A hire robot has a service opening in the back of its round base, where the depot reaches fuses, plugs and a grease outlet; this panel closes it. Measured from the opening's centre, the window is 110 mm wide straight across and 72 mm high. The base's outside radius is 135.9 mm there, and its cast wall leans inward by 1° toward the top. Four M4 threads lie in the wall, 27° to each side about the base's axis and 32 mm above and below the centre.

Connector plates begin 35° to each side, and the wall ends 59 mm above and 64 mm below. The panel meets hands, dust and knocks in dry halls and comes off between hires. We need 200 a year.

The panel only has to cover a hole and survive handling, so it is 2 mm sheet in 5052-H32, which rolls well. The laser cuts outline and holes in the flat, and the sheet is then rolled to 135.9 mm inside radius. No tool is needed.

It measures 142 mm round the curve and 88 mm high. That overlaps the window by 8 mm above and below and by about 14 mm at the sides, where the screws need wall to bite in. The four holes are 4.5 mm, with their centres 7 mm from the ends.

The base is slightly conical and the panel is a plain cylinder. Leaned by 1° it misses the wall by 44 × tan 1° × (1 − cos 30°) = 0.1 mm at the corners, which isn't worth a conical rolling. Corners are rounded to 8 mm for hands. There is no gasket, so it keeps out fingers and most dust, but not water.

CAD program (OpenSCAD, mm):

```openscad
// Hatch. The origin is on the axis of its curve, at half its height, with z up; the panel runs from +x through 60 degrees toward +y, and its middle lies on the opening's centre.

$fn = 96;
eps = 0.01;

DRAFT = 1;                  // degrees, on sand castings; the pattern maker's small fillets are left out
CLEARANCE = 4.5;            // M4
FOOT_H = 15;
DRUM_D = 274;
DRUM_BEAD_H = 5;

// a hand reaches the fuses, the plugs and the grease outlet
HATCH_W = 142;
HATCH_H = 88;
HATCH_T = 2;
HATCH_Z = 84;
HATCH_CORNER = 8;
HATCH_SCREWS = [27, 32];    // degrees from the middle, height from the middle

// rolled to the drum
HATCH_R = DRUM_D / 2 - (HATCH_Z - FOOT_H - DRUM_BEAD_H) * tan(DRAFT) + 0.05;
HATCH_ARC = HATCH_W / HATCH_R * 180 / PI;


// Clearance holes for the screws that clamp the hatch
module clearance(past = 0) {
    for (a = [-HATCH_SCREWS[0], HATCH_SCREWS[0]], z = [-HATCH_SCREWS[1], HATCH_SCREWS[1]])
        rotate([0, 0, a])
            translate([HATCH_R - past, 0, z])
                rotate([0, 90, 0])
                    cylinder(d = CLEARANCE, h = HATCH_T + past + eps);
}

module rolled() {
    rotate_extrude(angle = HATCH_ARC, $fn = 720)
        translate([HATCH_R, -HATCH_H / 2])
            square([HATCH_T, HATCH_H]);
}

// What rounding takes off the upper corner at the panel's +x end
module corner_cut() {
    translate([HATCH_R - 1, 0, 0])
        rotate([90, 0, 90])
            linear_extrude(height = HATCH_T + 2)
                translate([0, HATCH_H / 2 - HATCH_CORNER])
                    difference() {
                        translate([-eps, 0])
                            square(HATCH_CORNER + eps);
                        translate([HATCH_CORNER, 0])
                            circle(r = HATCH_CORNER);
                    }
}

module hatch() {
    rotate([0, 0, HATCH_ARC / 2])
        difference() {
            rotate([0, 0, -HATCH_ARC / 2])
                rolled();
            for (side = [0, 1], end = [0, 1])
                mirror([0, side, 0])
                    mirror([0, 0, end])
                        rotate([0, 0, -HATCH_ARC / 2])
                            corner_cut();
            clearance(past = 0.5);
        }
}

hatch();
```
